Each of a drone's two landing legs, a 20 mm round tube leaning 20° from vertical, must be held under a flat deck. Design the fitting between them; 300 a year.

Datum: where the leg's axis meets the deck's underside.
- Three M4 screws come down through the deck, square to it, in a fore-and-aft line at −45, 0 and +45 mm. The middle and the rear one also clamp the frame's spar above; the front one holds to the thin deck alone.
- A hard landing on a skid's tip gives 53 N m fore and aft.
- The leg must be held without play, and be set for length before it is fixed.
- One part for left and right.
- Keep within 55 mm below the deck along the leg.
- Grass, gravel, rain.

The fitting needs a slanted bore, long arms and a tight grip on the tube. It is milled from solid 6061-T6, then tumbled and anodised; at 300 a year a casting tool gains little.

Two arms, 104 mm over all and 14 mm wide, reach the outer screws. The front screw has only the thin deck above it, so the two that clamp the spar, 45 mm apart, must take the landing moment: 53/0.045 = 1,180 N at a screw. At the boss, 32 mm away, the arm is about 11.7 mm deep: 37,800/320 = 118 MPa, under half of the 240 MPa at which 6061-T6 yields. The thin deck is spared most of that bending.

The leg sits in a 26 mm boss with a 20.1 mm bore, from 14 to 48 mm below the deck. The middle screw's thread is blind and ends in the 14 mm above it. A 1.5 mm saw slit opens the lower part of the bore on one side, and an M3 screw through the ears pinches it shut on the tube. The upper part stays a closed ring.

The part is symmetrical fore and aft, so it turns round to serve the other side.

The model, in build123d:

```python
"""Leg socket. Along the leg's axis, from the point where that meets the deck; the arms carry the skid's moment to the clamp on the spar."""

import math
from build123d import *

CLEAR = {2: 2.4, 3: 3.4, 4: 4.5, 5: 5.5, 6: 6.6}  # clearance holes
PITCH = {2: 0.4, 3: 0.5, 4: 0.7, 5: 0.8, 6: 1}
LEAD_IN = 0.4
ROOT_BOLT_Y = 22.5
LEG_LEAN = 20
LEG_D = 20
SOCKET_D, SOCKET_END, SOCKET_SEAT, SOCKET_ARM, SOCKET_ARM_X, SOCKET_BLEND = 26, 48, 14, (14, 104, 11), -2, 6.2
PINCH_X, PINCH_Z, PINCH_GRIP, PINCH_EAR, SLIT_W, SAW_D, SAW_AT = -19, 41, 10, 23, 1.5, 50, (-33, -35)  # from the leg's axis, and along it from the deck
CUT = Mode.SUBTRACT


def plane_at(at, along):
    return Plane(origin=at, z_dir=along)


def rod(d, at, along, length):
    """A cylinder from a point along a direction."""
    return Solid.make_cylinder(d / 2, length, plane_at(at, along))


def turned(points):
    """A solid of revolution about z through (radius, z) corners."""
    with BuildPart() as p:
        with BuildSketch(Plane.XZ):
            Polygon(*points, align=None)
        revolve(axis=Axis.Z)
    return p.part


def tapped(d, at, along, depth):
    """A blind tapped hole: thread to depth, then the tap drill and its point."""
    r, end = (d - PITCH[d]) / 2, depth + 3 * PITCH[d]
    return plane_at(at, along) * turned([(0, 0), (d / 2, 0), (d / 2, depth), (r, depth), (r, end), (0, end + 0.6 * r)])


def lead_in(d, at, along):
    """The chamfer at a bore's mouth."""
    return plane_at(at, along) * turned([(0, 0), (d / 2 + LEAD_IN, 0), (d / 2 - 1, LEAD_IN + 1), (0, LEAD_IN + 1)])


SOCKET_SCREWS = (-2 * ROOT_BOLT_Y, 0, 2 * ROOT_BOLT_Y)  # from the leg; the middle and the rear one also clamp the spar
LEG_WAY = Vector(-math.sin(math.radians(LEG_LEAN)), 0, math.cos(math.radians(LEG_LEAN)))  # of the right leg
SOCKET_BORE, SOCKET_TAP = LEG_D + 0.1, 9.5

deck_up = Vector(-LEG_WAY.X, 0, LEG_WAY.Z)
with BuildPart() as p:
    with BuildSketch(Plane.XY.offset(-SOCKET_END)) as boss:
        Circle(SOCKET_D / 2)
        Rectangle(PINCH_EAR, PINCH_GRIP, align=(Align.MAX, Align.CENTER))
        fillet([v for v in boss.vertices() if 1 < -v.X < PINCH_EAR - 1 and abs(v.Y) > 1], SOCKET_BLEND)
    extrude(amount=SOCKET_END + SOCKET_D)
    with BuildSketch(Plane.XY.offset(-SOCKET_ARM[2])) as arms:
        with Locations((SOCKET_ARM_X, 0)):
            SlotOverall(SOCKET_ARM[1], SOCKET_ARM[0], rotation=90)
        Circle(SOCKET_D / 2)
        fillet([v for v in arms.vertices() if 1 < abs(v.Y) < SOCKET_D / 2], SOCKET_BLEND)
    extrude(amount=SOCKET_D)
    split(bisect_by=plane_at((0, 0, 0), deck_up), keep=Keep.BOTTOM)
    add(rod(SOCKET_BORE, (0, 0, -SOCKET_SEAT), (0, 0, -1), SOCKET_END), mode=CUT)
    add(lead_in(SOCKET_BORE, (0, 0, -SOCKET_END), (0, 0, 1)), mode=CUT)
    with BuildSketch(Plane.XZ):
        with Locations((SAW_AT[0], SAW_AT[1] - SAW_D / 2)):
            SlotCenterToCenter(SAW_D, SAW_D, rotation=90)
    extrude(amount=SLIT_W / 2, both=True, mode=CUT)
    add(rod(CLEAR[3], (PINCH_X, -PINCH_GRIP, -PINCH_Z), (0, 1, 0), 2 * PINCH_GRIP), mode=CUT)
    for y in SOCKET_SCREWS:
        add(rod(4, (0, y, 0), -deck_up, SOCKET_D) if y else tapped(4, (0, 0, 0), -deck_up, SOCKET_TAP), mode=CUT)

result = p.part
```
